A motor hangs in a cradle between two upright plates. A removable 16 mm steel pin on the cradle can enter each plate to pin the cradle fast, and the plate needs a hard-wearing hole for it.

- Plate: aluminium, 20 mm thick; it can be bored from the outside face.
- The hole's centre lies 62 mm to one side of the tilt axis and 62 mm below it.
- The plate's edge is 38 mm away. A 44 mm bearing seat surrounds the tilt axis.
- Toward that edge, a rib on the outer face begins 23 mm from the hole's centre. One of its M6 screws stands 30.6 mm from the centre, in an 11 mm counterbore in the inner face.
- Nothing may stand proud of the inner face, where the cradle swings past.
- The pin may have to hold 250 N m about the tilt axis, and is put in by hand many times a day.
- For 24 stations a year, 48 are needed.

The pin sits 62 x 1.414 = 88 mm from the tilt axis, so 250 N m pushes it with 2.85 kN. In a 16 mm hole with about 19 mm of straight bore that is 9 MPa, modest for steel, but repeated insertion would wear bare aluminium. Hence a pressed-in bush of C45, zinc-plated.

It is 20 mm long, flush with both faces of the plate. A 1 mm chamfer at the bore's mouth guides the pin in. The bore is made 16.1 mm across. Pressing and plating close it by about 0.03 mm, so a bore of 16.00 mm would not let the 16 mm pin in by hand, while 16.1 mm leaves it about 0.07 mm of play. Outside it is 40.08 mm across for a 40 mm seat, with a tapered start for pressing. That diameter spreads the load to 2,850 / (40 x 19) = 3.8 MPa on the aluminium, and leaves 18 mm of plate to the edge, but only 5 mm to the counterbore of the rib's screw. The rib itself clears the bush by 3 mm. Round and plain, it is turned and bored from bar, parted off and faced.

CAD program (FreeCAD, mm):

```python
"""Cradle bush. z = 0 lies on the plate's inner face, where the pin enters, and z points outward. It is pressed in from the outside, this end first."""

import FreeCAD as App
import Part
from FreeCAD import Vector

PLATE_T = 20
CRADLE_BUSH = (16.1, 40)  # bore, with play for a 16 mm pin after plating and pressing, and the plate's seat

bore_r = CRADLE_BUSH[0] / 2
seat_r = CRADLE_BUSH[1] / 2 + 0.04

bush = Part.makeCone(CRADLE_BUSH[1] / 2 - 0.5, seat_r, 1)
bush = bush.fuse(Part.makeCylinder(seat_r, PLATE_T - 1, Vector(0, 0, 1)))
bush = bush.cut(Part.makeCylinder(bore_r, PLATE_T))
bush = bush.cut(Part.makeCone(bore_r + 1, bore_r, 1))

result = bush.removeSplitter()
Part.show(result)
```
